The lower body cover of a shop robot, a 3 mm ABS shell of about 3 kg, stands on an aluminium deck at four points, two at the front and two at the rear, and is lifted straight off for service, once the four hidden screws that hold it to the frame just above its top are out. Design the foot for one point. Take the deck's top and the centre of a 6 mm pin in it as datum; the pin stands 12 mm high. The deck ends 50 mm outward of the pin. Inward, the 2 mm flange of a frame plate lies on the deck from 15 mm off the pin's centre. The shell's inner face starts 9 mm above the deck, 55 mm outward, and leans inward 5.5° as it rises. Below the shell a light strip's inner face is 56 mm outward. Somebody may press down on the shell with 200 N over one point. No screw may show outside. That makes 600 a year, used indoors.

No screw may show, so the foot is bonded to the shell and only drops over the pin. An angle is enough: 3 mm aluminium, 30 mm wide, laser cut and bent once, to 84.5° so that its leg lies flat on the leaning shell.

The leg rises 60 mm above the deck, of which about 51 mm meet the shell. That is 1,500 mm² of glue, and 200 N shears it at 0.13 MPa.

The foot lies on the deck, and the leg's middle is only 4 mm past the deck's edge, so the bend sees 200 × 4 / 45 = 18 MPa. Below the shell the leg stays just inside the light strip.

The hole for the pin is 7.5 mm. Four feet glued into a formed shell never sit exactly on four pins, and 0.75 mm all round takes that up. The foot ends 12 mm past the pin's centre, 3 mm short of the frame plate's flange.

The model, in build123d:

```python
"""Shell bracket. Bonded inside the lower shell's front or rear; it stands on the deck, over a pin.

Drawn at the front, where outward is -y: the pin's centre is at x = 0, y = -240, and the deck's top at z = 301.
"""

import math
from build123d import *

WALL = 3  # the ABS shell
BOND = 0.1  # glue line
BAND_Z = 293
BAND_TOP = 310
BODY_HALF_L = 298
LOWER_LEAN, HOOD_LEAN = 5.5, 9
SEAM_Z = 690
DECK_T = 8
SHELL_PIN_Y = 240
SHELL_PIN_HOLE = 7.5
sin, cos, tan = (lambda a, f=f: f(math.radians(a)) for f in (math.sin, math.cos, math.tan))
UP = (Align.CENTER, Align.CENTER, Align.MIN)
SIDES = (-1, 1)
DECK_TOP = BAND_Z + DECK_T


def half_length(z):
    return BODY_HALF_L - tan(LOWER_LEAN) * (min(z, SEAM_Z) - BAND_TOP) - tan(HOOD_LEAN) * max(z - SEAM_Z, 0)


def rod(d, low, high, places=((0, 0),), mode=Mode.ADD):
    with Locations(*[(x, y, low) for x, y in places]):
        Cylinder(d / 2, high - low, align=UP, mode=mode)


def outline(corners):
    """A face in XY from corners (x, y) or (x, y, radius)."""
    face = Face(Wire.make_polygon([c[:2] for c in corners]))
    for c in (c for c in corners if len(c) > 2):
        face = face.fillet_2d(c[2], [min(face.vertices(), key=lambda v: math.dist((v.X, v.Y), c[:2]))])
    return face


def prism(face, low, high, seat=Location(), mode=Mode.ADD):
    """Extrudes a face between two heights over the seat's plane."""
    extrude(face.moved(seat * Pos(0, 0, low)), amount=high - low, dir=Plane(seat).z_dir, mode=mode)


def bent(line, t, r=None):
    """The section of a sheet whose middle follows the line, with inner radius r at each bend."""
    r, points = r or t, [Vector(*p) for p in line]
    ways = [(b - a).normalized() for a, b in zip(points, points[1:])]
    edges = {s: [] for s in SIDES}
    for p, a, b in zip(points, ways[:1] + ways, ways + ways[-1:]):
        mitre, turn = Vector(-a.Y - b.Y, a.X + b.X) / (1 + a.dot(b)), a.cross(b).Z
        for s in SIDES:
            q = p + mitre * (s * t / 2)
            edges[s].append((q.X, q.Y, r if s * turn > 0 else r + t) if abs(turn) > 1e-6 else (q.X, q.Y))
    return outline(edges[-1] + edges[1][::-1])


SIDE = Location(Plane.YZ)
CUT = Mode.SUBTRACT


def on_shell(z):
    """The middle of a 3 mm leg that is bonded inside the lower shell's front, in y and z."""
    return (WALL + BOND + 1.5) / cos(LOWER_LEAN) - half_length(z), z


with BuildPart() as bracket:
    prism(bent([(12 - SHELL_PIN_Y, DECK_TOP + 1.5), on_shell(DECK_TOP + 1.5), on_shell(DECK_TOP + 60)], 3), -15, 15, SIDE)
    rod(SHELL_PIN_HOLE, DECK_TOP, DECK_TOP + 3, [(0, -SHELL_PIN_Y)], CUT)

result = bracket.part
```
